A finger key for a stage instrument's front panel, 13 per unit and so 39,000 a year, works a tact switch of 1.6 N and 0.25 mm travel. Heights are from the circuit board's face, in mm, on the switch's axis: the switch body is 6 square and 3.5 high, and its stem ends in a 2.4 square, 5.5 to 7.3 high, above a 3.5 round. A guide cell stands round it, 13.8 square at the board and 13.96 at its top, 9 high, with 0.5 corner radii; neighbouring keys sit on a 15 pitch. The panel's back is at 11.4 and its face at 14.4, and its opening is shared by two rows, so only one edge is sure to be near this key, 7.8 from the axis. The key must stand 1 to 2 proud, be pushed on from the front before the panel is fitted, and not fall out when the unit is turned over.

Pushed off centre, a key on a small stem would tilt, so a hollow skirt runs 8 mm deep in the guide cell, with about 0.2 mm of play a side. Its rim stays 1 mm above the board, four times the travel.

The head is 14.6 mm square at its foot, which leaves 0.4 mm to the next key and covers the edge of the cell. It ends at 15.9, so it stands 1.5 mm proud.

A central post carries a 2.35 mm square socket, a 0.05 mm press on the stem, 1.7 mm deep. Friction alone shouldn't hold the key, so a 10 mm wide lip reaches 0.9 mm behind the panel at the one edge that is sure to be there. The key can lift 0.6 mm before the lip touches, and 1.1 mm of grip remains. The other row uses the same key turned round.

At 39,000 a year it is moulded, in ABS. The face is 1.6 mm and the skirt about 1.1; a 2 mm bore keeps the post from being a solid lump. The outside and the hollow have draft, and the mould opens straight, without slides.

CAD program (FreeCAD, mm):

```python
"""Key."""

import math

import FreeCAD as App
import Part
from FreeCAD import Vector

EDGE_R = 0.5
CHASSIS_Y = 24
KEY = 14.6
KEY_OUT = 1.5
KEY_R = 0.8
PCB_T, STANDOFF_L = 1.6, 8
KEY_Y = CHASSIS_Y - STANDOFF_L - PCB_T
KEY_TOP = KEY_Y + KEY_OUT
SHOULDER_H, SKIRT_H, SKIRT, HOLLOW, FACE_T, POST, POST_BORE, ROOT_R = 9.8, 1, 13.6, 11.4, 1.6, 4.6, 2, 0.3
LIP_W, LIP_OUT, LIP_T = 10, 1.4, 1  # a lip behind the panel keeps the key in
STEM = 2.4
STEM_H = 7.3
STEM_GRIP = 1.7
TIGHT = 0.05


def rounded_rect(width, depth, r, z):
    """A centred rectangular wire with round corners at height z."""
    x, y = width / 2 - r, depth / 2 - r
    centres = [(x, y), (-x, y), (-x, -y), (x, -y)]
    arcs = [
        Part.makeCircle(r, Vector(cx, cy, z), Vector(0, 0, 1), 90 * i, 90 * (i + 1))
        for i, (cx, cy) in enumerate(centres)
    ]
    edges = []
    for i, arc in enumerate(arcs):
        following = arcs[(i + 1) % 4]
        edges.append(arc)
        edges.append(Part.makeLine(arc.valueAt(arc.LastParameter), following.valueAt(following.FirstParameter)))
    return Part.Wire(edges)


def drafted(size, start, end, r, draft=0.5):
    """A moulded block or pocket of one size at start, narrowing toward end."""
    width, depth = size
    inset = abs(end - start) * math.tan(math.radians(draft))
    return Part.makeLoft(
        [
            rounded_rect(width, depth, r, start),
            rounded_rect(width - 2 * inset, depth - 2 * inset, r - inset, end),
        ],
        True,
        True,
    )


def fillet_at(block, z, r):
    """Round the edges of a block that lie at height z."""
    return block.makeFillet(r, [e for e in block.Edges if abs(e.CenterOfMass.z - z) < 1e-4])


def key_shell():
    """A hollow head with a guide skirt."""
    head = fillet_at(drafted((KEY, KEY), SHOULDER_H, KEY_TOP, KEY_R, 1), KEY_TOP, EDGE_R)
    skirt = drafted((SKIRT, SKIRT), SHOULDER_H, SKIRT_H, KEY_R)
    ceiling = KEY_TOP - FACE_T
    hollow = fillet_at(drafted((HOLLOW, HOLLOW), SKIRT_H, ceiling, EDGE_R), ceiling, ROOT_R)
    return head.fuse(skirt).cut(hollow)


lip = drafted((LIP_W, 2 * LIP_OUT), SHOULDER_H, SHOULDER_H + LIP_T, EDGE_R, 1).translated(Vector(0, KEY / 2, 0))
post = drafted((POST, POST), KEY_TOP - FACE_T, STEM_H - STEM_GRIP, KEY_R)
bore = Part.makeCylinder(POST_BORE / 2, KEY_TOP - FACE_T - STEM_H, Vector(0, 0, STEM_H))
socket = Part.makeBox(
    STEM - TIGHT,
    STEM - TIGHT,
    STEM_GRIP,
    Vector(-(STEM - TIGHT) / 2, -(STEM - TIGHT) / 2, STEM_H - STEM_GRIP),
)

result = key_shell().fuse(lip).fuse(post).cut(bore).cut(socket).removeSplitter()
Part.show(result)
```
